- Hollow shaft of a robot joint's motor; drives the gear at 3,025 rpm. 1,500 a year.
- Datum: outer face of the gear's cam, z = 0, axis along z.
- Cam: z = 0 to 14, bore 22, pressed on, flat 10.2 from the axis.
- Shaft seal: 25 mm, z = 23 to 27.
- Front bearing 25 × 37 × 7: z = 29 to 36. Rear bearing, same size: z = 74.5 to 81.5.
- Magnet ring, bonded: bore 51, z = 41 to 68.
- Brake hub: bore 16, flat 7.2 from the axis, z = 81.5 to 91.
- Encoder hub: 16 pilot to z = 92.5, then M14 × 0.75 to z = 97; clamps brake hub and rear bearing.
- A 10 mm cable tube, almost still, runs through.
- Load: 2.5 N m from the brake, 164 N thrust both ways. Grease at the cam's end.

This shaft lines up gear, bearings and motor, so I turn it in one piece from 42CrMo4 and grind nose and journals to h5. The seal's track is hardened, as its lip rubs at π × 0.025 × 50.4 = 4 m/s.

The bore is 11 mm, which keeps the cable tube 0.5 mm clear all round. The journals are 25.01 mm, a light press for the bearings, each against a shoulder. A flat keys the cam and a circlip in a 1.3 mm groove keeps it on; ahead of the groove the nose is slightly thinner, so the cam starts easily.

At the tail a second flat keys the brake. There the wall is thinnest under torque, 1.7 mm, and 2.5 N m shears it by only about 6.5 MPa. The thread ends in a relief, so the encoder hub can screw home.

Under the magnets I leave the hub solid. That is quick to turn, but it costs about 0.2 kg over a thin rim on a web, and some inertia.

CAD program (build123d, mm):

```python
"""Large motor shaft. The outer face of the gear's cam, the brief's z = 0, lies at z = -63.5 here; z points the same way."""

from types import SimpleNamespace
from build123d import *

LARGE = SimpleNamespace(
    name="Large", size=25, ratio=121, rated=133, peak=204, speed=150,
    r=58, mouth_z=-68, seam_z=-68.5, branch=65, collar=77, slant_z=44, top_z=81.7, band=2,
    spigot_r=48, spigot=14, fit=9, seam_screws=16, screw=4, seam_screw=12, seam_screw_at=5.5, tube_end_bore_r=34,  # seam under the band
    room_r=54, branch_room_r=52, sleeve_r=47, web_z=-11, rib=10, stock=2,  # cored room
    gear_r=55, gear_screw_r=51, gear_screws=12, gear_screw=35, flexspline=3.3, rollers=18.7, race_r=43,  # hat gear unit
    spline_z=-64.5, spline=12, spline_r=42.5, teeth_r=31.75, spline_screw_r=38.5, spline_screws=16, spline_screw=16, spline_thread=8,
    cam=9, cam_hub=14, nose_r=11, clip=1.2, clip_groove_r=10.5, spline_seal_r=34, brim_seal_r=45.5, recess_r=30,
    front_plate=3, hub_r=22, seal_r=16, seal=4, journal_r=12.5, bearing_r=18.5, bearing=7, spring=1.6, spring_free=3.6,  # 6805 bearings, clearance C3
    stator_r=42.5, stack=23, winding=5.5, rim=2.2, gap_r=31.5, rotor_r=25.5, lead=2, lead_r=38.5,  # motor
    rear_z=11, brake_plate=9, lip=2, plate_r=51, plate_screw_r=47, plate_screw=16, notch_x=35,
    brake_r=35.5, brake=17, brake_leaf=2.5, brake_screw_r=31.5, brake_screw=20,
    small_screw=3, pillar_r=41, pillar_af=5.5, top_pillar=8, board_r=47, cap_wall=2.5, wire_x=52,
)
SMALL = SimpleNamespace(
    name="Small", size=14, ratio=101, rated=14, peak=36, speed=180,
    r=38, mouth_z=-53.5, seam_z=-54, branch=43.5, collar=51, slant_z=27.5, top_z=68, band=1.5,
    spigot_r=31, spigot=11.5, fit=6.5, seam_screws=8, screw=3, seam_screw=8, seam_screw_at=3.75, tube_end_bore_r=21,  # seam under the band
    room_r=34.8, branch_room_r=33.5, sleeve_r=28.5, web_z=-12, rib=8, stock=1.5,  # cored room
    gear_r=35, gear_screw_r=32, gear_screws=8, gear_screw=25, flexspline=2.4, rollers=14.1, race_r=25.5,  # hat gear unit
    spline_z=-50.5, spline=7, spline_r=25, teeth_r=17.8, spline_screw_r=22, spline_screws=8, spline_screw=12, spline_thread=5.5,
    cam=6, cam_hub=9, nose_r=7.5, clip=1, clip_groove_r=7.15, spline_seal_r=19.25, brim_seal_r=27.5, recess_r=16,
    front_plate=3, hub_r=15.5, seal_r=11.5, seal=3, journal_r=8.5, bearing_r=13, bearing=5, spring=1.4, spring_free=3.2,  # 6803 bearings, clearance C3
    stator_r=25, stack=14, winding=4, rim=1.6, gap_r=17.5, rotor_r=13, lead=1.4, lead_r=22.3,  # motor
    rear_z=2, brake_plate=6, lip=1.5, plate_r=32.5, plate_screw_r=28.5, plate_screw=12, notch_x=20,
    brake_r=24, brake=14, brake_leaf=2, brake_screw_r=21, brake_screw=16,
    small_screw=2.5, pillar_r=28.5, pillar_af=5, top_pillar=20, board_r=31.5, cap_wall=2, wire_x=32,
)
METRIC = {2.5: (0.45, 2.05, 2.9, 4.5, 2, 5), 3: (0.5, 2.5, 3.4, 5.5, 2.5, 5.8), 4: (0.7, 3.3, 4.5, 7, 3, 7.5), 6: (1, 5, 6.6, 10, 5, 11), 8: (1, 7, 9, 13, 6, 15)}
LEAD_IN = 0.5  # chamfer of spigots and seats
SLIP = 0.04
PRESS = 0.005
CAM_PRESS = 0.008
BOND = 0.025  # glue line
POCKET_R = 2.5  # corner of the flat-floored pocket that each of a seam's screws sits in
GROOVE_DEEP = 1.15
TIP_STEP = 1
SLIDE = 1
BUSH_HEAD = 1
SHAFT_BORE_R, TAIL_R, FLAT = 5.5, 8, 0.8  # motor shaft
THREAD_R = 7
RELIEF_R = 6.45
RELIEF = 1.3
ROTOR_LAP = 2
THREAD_Z = -8
TAIL_Z = -3.5
ENCODER_Z = 8
HUB_END_Z = 13.7
BOARD = 1.6
MID_PILLAR = 7
LARGE.sockets = {"branch power": (25, -20, 0), "bore power": (8, -25, 0), "motor": (-2, 12, 0), "branch bus": (30, -11, 0), "bore bus": (-17, -9, 90), "brake": (26, 10, 0)}
SMALL.sockets = {"branch power": (17, -14.5, 0), "bore power": (3, -17, 0), "motor": (-1, 10, 0), "branch bus": (15, -6.5, 0), "bore bus": (-15, -7, 90), "brake": (15, 9, 0)}
for s in (LARGE, SMALL):  # the stack, from the output to the cap
    s.band_wide = s.collar - s.branch
    s.race_z = s.spline_z + s.spline
    s.hat_z = s.race_z + s.rollers
    s.front_z = s.hat_z + s.flexspline
    s.seat_z = s.front_z + s.front_plate
    s.cam_z = s.spline_z + 1
    s.stack_z = s.seat_z + 1.5 + s.winding
    s.spring_z = s.seat_z - s.bearing - s.spring
    s.brake_z = s.rear_z + s.brake_plate
    s.rear_bearing_z = s.brake_z - s.lip - s.bearing
    s.hub_z = s.brake_z + s.brake
    s.encoder_z = s.hub_z + ENCODER_Z
    s.drive_z = s.encoder_z + BOARD + MID_PILLAR
    s.boss_z = s.drive_z + BOARD + s.top_pillar
    s.tube_z = s.seam_z - s.spigot + 7
    s.bush_z = s.tube_z - BUSH_HEAD
    s.tube_end_z = s.hub_z + HUB_END_Z + 0.3
    s.tip_r = s.spigot_r - TIP_STEP
    s.groove_r = s.tip_r - GROOVE_DEEP
    s.head_r = s.r - s.band - s.screw - 0.2  # where the heads of a seam's screws bear
    s.pocket_wide, s.pocket_deep = METRIC[s.screw][5] + 2 * POCKET_R, s.seam_screw_at + METRIC[s.screw][5] / 2
    s.slide_r = s.gear_r - SLIDE
    s.shoulder_r = s.stator_r - s.rim + 0.6
    s.seam_angles = [(k + 0.5) * 360 / s.seam_screws for k in range(s.seam_screws)]
    s.gear_angles = [k * 360 / s.gear_screws for k in range(s.gear_screws)]
    s.spline_angles = [k * 360 / s.spline_screws for k in range(s.spline_screws)]
    s.port = Location(Plane((s.collar, 0, 0), (0, 0, 1), (1, 0, 0)))  # end of the branch's collar, z pointing out
    s.encoder_socket_y = 5.5 - s.board_r
    s.riser_x = max(s.lead_r, s.brake_r + 1.4)  # where the motor's leads pass the brake


def profile(*corners, radius=0):
    """Half section of a round piece. A corner is (r, z), or (r, z, chamfer); with a radius, the third number rounds it instead."""
    with BuildSketch(Plane.XZ) as section:
        Polygon(*[c[:2] for c in corners], align=None)
        for r, z, size in (c for c in corners if len(c) == 3):
            corner = section.vertices().sort_by_distance((r, z, 0))[0]
            fillet(corner, size * radius) if radius else chamfer(corner, size)
    return section.sketch


def shaft_ends(s):
    """Nose, cam shoulder, end of the rear journal, end of the hub's pilot, and tail of the motor shaft."""
    return s.spline_z - 2, s.cam_z + s.cam_hub, s.rear_bearing_z + s.bearing - 0.2, s.hub_z + THREAD_Z - 0.2, s.hub_z + TAIL_Z


s = LARGE

nose, cam, brake, pilot, tail = shaft_ends(s)
rotor, journal, shoulder, groove = s.stack_z - ROTOR_LAP, s.journal_r + PRESS, s.journal_r + 1.3, s.cam_z - s.clip - 0.1
with BuildPart() as part:
    revolve(profile((SHAFT_BORE_R, nose), (s.nose_r - SLIP, nose, 0.3), (s.nose_r - SLIP, groove), (s.clip_groove_r, groove), (s.clip_groove_r, s.cam_z), (s.nose_r + CAM_PRESS, s.cam_z),
                    (s.nose_r + CAM_PRESS, cam), (journal, cam, LEAD_IN), (journal, s.seat_z), (shoulder, s.seat_z), (shoulder, s.seat_z + 1.5),
                    (s.rotor_r + 1.5, s.seat_z + 1.5, 0.3), (s.rotor_r + 1.5, rotor), (s.rotor_r - BOND, rotor), (s.rotor_r - BOND, rotor + s.stack + 2 * ROTOR_LAP, LEAD_IN),
                    (shoulder, rotor + s.stack + 2 * ROTOR_LAP), (shoulder, s.rear_bearing_z), (journal, s.rear_bearing_z), (journal, brake, 0.3),
                    (TAIL_R - 0.01, brake), (TAIL_R - 0.01, pilot, 0.2), (RELIEF_R, pilot), (RELIEF_R, pilot + RELIEF), (THREAD_R, pilot + RELIEF), (THREAD_R, tail, 0.4), (SHAFT_BORE_R, tail)), Axis.Z)
    for r, low, high in ((s.nose_r, nose, cam), (TAIL_R, brake, tail)):  # flats that key the wave generator and the brake's hub
        with Locations((r - FLAT - 0.01, 0, low)):
            Box(r, 2 * r, high - low, align=(Align.MIN, Align.CENTER, Align.MIN), mode=Mode.SUBTRACT)

result = part.part
```
